Each driven wheel of a serving robot hangs on a sprung bracket that swings 5.7° each way about a pin. This block holds the pin on the floor plate and sets the wheel's direction. 400 are needed a year.

Datum: top of the floor plate, under the pin's middle; x along the pin, y rearward.
- Pin: 10 mm, 18 mm above the plate, in two flanged bushes of 12 mm outside diameter, with 9 mm barrels and 1 mm flanges.
- Bracket cheeks: 38.4 mm apart inside; the bracket's front return stands at y = -20.
- Plate: two 6.6 mm holes at x = ±10, y = 14, and a slot 6.15 mm wide along x at y = 28, open at the outer end. The drive slides in sideways.
- Loads where the tyre meets the floor, 80 mm behind the pin's middle, 49 mm outboard and 51 mm below it: 125 N up, 80 N thrust, 100 N sideways.
- Indoors, damp.

Everything here is a hole in a small solid, so I saw 40 x 30 mm aluminium bar to 50 mm, mill its sides to a width of 36 mm and drill it in a jig. Only the sides need milling: extruded bar may run 0.4 mm wide, which would take up all the play between the cheeks.

The 36 mm width plus two 1 mm flanges leaves 0.4 mm of play between the cheeks. The cross bore is reamed to 12 H7 for the bushes. At worst, side force and thrust turn the bracket about the vertical with 100 x 80 + 80 x 49 = 11,900 N mm, and side force and tyre load tilt it sideways with 100 x 51 + 125 x 49 = 11,200 N mm. Over the bushes' 27 mm spacing that is 440 N level and 415 N upright; with half the thrust, one bush carries about 640 N, some 7 MPa. Bushes of filled nylon, which only rock here, bear that.

Two M6 threads from below, 16 mm deep, clamp the block through the plate's holes. Screws in clearance holes would let the wheel toe in or out, so two reamed 6 mm holes, 22 mm apart, take dowels that run in the slot and line the block up as it slides in. The front face stops 15 mm ahead of the pin, 5 mm short of the bracket's return.

The model, in CadQuery:

```python
"""Pivot block. Here y = 0 lies under the wheel's axle, so the pin is at y = -80; z = 0 is the top of the floor plate."""

import math
import cadquery as cq

PITCH = {3: 0.5, 4: 0.7, 5: 0.8, 6: 1, 8: 1.25}  # ISO 261 coarse threads
CHASSIS_Z = 27
CHASSIS_T = 6
CHASSIS_TOP = CHASSIS_Z + CHASSIS_T
PIVOT_Y = -80
PIVOT_Z = 51
BUSH_D = 12
PIVOT_BLOCK, PIVOT_BLOCK_Y = (36, 50, 30), PIVOT_Y + 10
PIVOT_SCREW_PITCH, PIVOT_SCREW_Y, DOWEL_PITCH, DOWEL_Y = 20, PIVOT_Y + 14, 22, PIVOT_Y + 28
DOWEL_D = 6


def tapped_hole(d, thread, drill):
    """A blind tapped hole up from z = 0, with the drill's point."""
    core = round(d - PITCH[d] + 0.01, 1) / 2
    return (
        cq.Workplane("XZ")
        .polyline([(0, 0), (d / 2, 0), (d / 2, thread), (core, thread), (core, drill - core / math.tan(math.radians(59))), (0, drill)])
        .close()
        .revolve(360, (0, 0), (0, 1))
    )


block = (
    cq.Workplane("XY", origin=(0, PIVOT_BLOCK_Y, 0))
    .box(*PIVOT_BLOCK, centered=(True, True, False))
    .faces(">X")
    .workplane(origin=(0, PIVOT_Y, PIVOT_Z - CHASSIS_TOP))
    .hole(BUSH_D)  # H7 for the bushes
    .edges("%CIRCLE")
    .chamfer(0.5)
)

for x in (-PIVOT_SCREW_PITCH / 2, PIVOT_SCREW_PITCH / 2):
    block = block.cut(tapped_hole(6, 16, 21).translate((x, PIVOT_SCREW_Y, 0)))

block = (
    block.faces(">Z")
    .workplane(origin=(0, DOWEL_Y, 0))
    .rarray(DOWEL_PITCH, 1, 2, 1)
    .hole(DOWEL_D)  # H7
)

result = block
```
